Design the closing member of a full-bore NPS 4 slurry valve. It turns 90 degrees about a stem square to the pipe, and floats between two hardened seats.

The seats touch a sphere of 77.54 mm radius, in a band 52 to 57.5 mm from the pipe's axis. The pipe's bore is 100. The stem's driver has a tongue 45.9 by 54 mm with 7 mm corners. It reaches in to 53 mm from the centre, and its 54 side lies along the pipe when the valve is shut. Then the ball must be free to slide 0.6 mm either way along the pipe. The driver's 45 mm head is put in through the ball. An 8 mm cross pin, centred 76 mm from the ball's centre, slides in over the ball afterwards.

Shut, the cavity round the ball must stay open to the inlet. Torque is 430 Nm, or 1,070 if jammed. Grit is constant. Yearly need: 600.

Grit calls for a hard skin on a body that resists corrosion, so this is a cored 316 casting, turned, ground to 155 mm, hard chromed 0.04 thick and lapped with its seats.

The ends are cut flat 58 mm from the centre. Open, the flat's edge is then at 51.4 mm radius, just inside the band. Shut, the band's outer edge at 57.5 is still on the sphere.

The drive slot is 46 by 55.2 mm: 0.1 of play where it turns the ball, 1.2 where it must slide. The driver's head passes through it. Its 7 mm corners suit an ordinary cutter. At 430 Nm the slot's flanks see about 100 MPa near their ends; a jam gives 250, which may bruise them.

A flat at 69 mm on the stem's side leaves 3 mm under the pin. One 5 mm hole, through the side that faces the inlet when shut, vents the cavity by way of the bore.

The part in OpenSCAD (millimetres):

```openscad
// Ball.

$fn = 96;
BALL_FN = 192;

BORE_R = 50;
BALL_R = 77.5;
BALL_END = 58;
BALL_FLAT = 69;
VENT_D = 5;  // in the shut ball, from the cavity to the inlet
DRIVER_HEAD = [46, 54];
TONGUE_R = 7;
BALL_FLOAT = 0.6;  // the shut ball slides on the tongue along the pipe

eps = 0.1;

module tongue(depth, wider = 0, longer = 0) {
    translate([-depth, 0, 0])
        rotate([90, 0, 90])
            linear_extrude(depth)
                offset(r = TONGUE_R)
                    offset(delta = -TONGUE_R)
                        square([DRIVER_HEAD[1] + longer, DRIVER_HEAD[0] + wider], center = true);
}

// sphere with flat ends and the bore along z
module bored_ball() {
    rotate_extrude($fn = BALL_FN)
        intersection() {
            circle(BALL_R);
            translate([BORE_R, -BALL_END])
                square([BALL_R, 2 * BALL_END]);
        }
}

module vent() {
    rotate([90, 0, 0])
        cylinder(h = BALL_R + eps, d = VENT_D);
}

module ball() {
    difference() {
        bored_ball();
        // flat on the driver's side
        translate([-BALL_FLAT - BALL_R, 0, 0])
            cube(2 * BALL_R, center = true);
        tongue(BALL_R, 0, 2 * BALL_FLOAT);
        vent();
    }
}

ball();
```
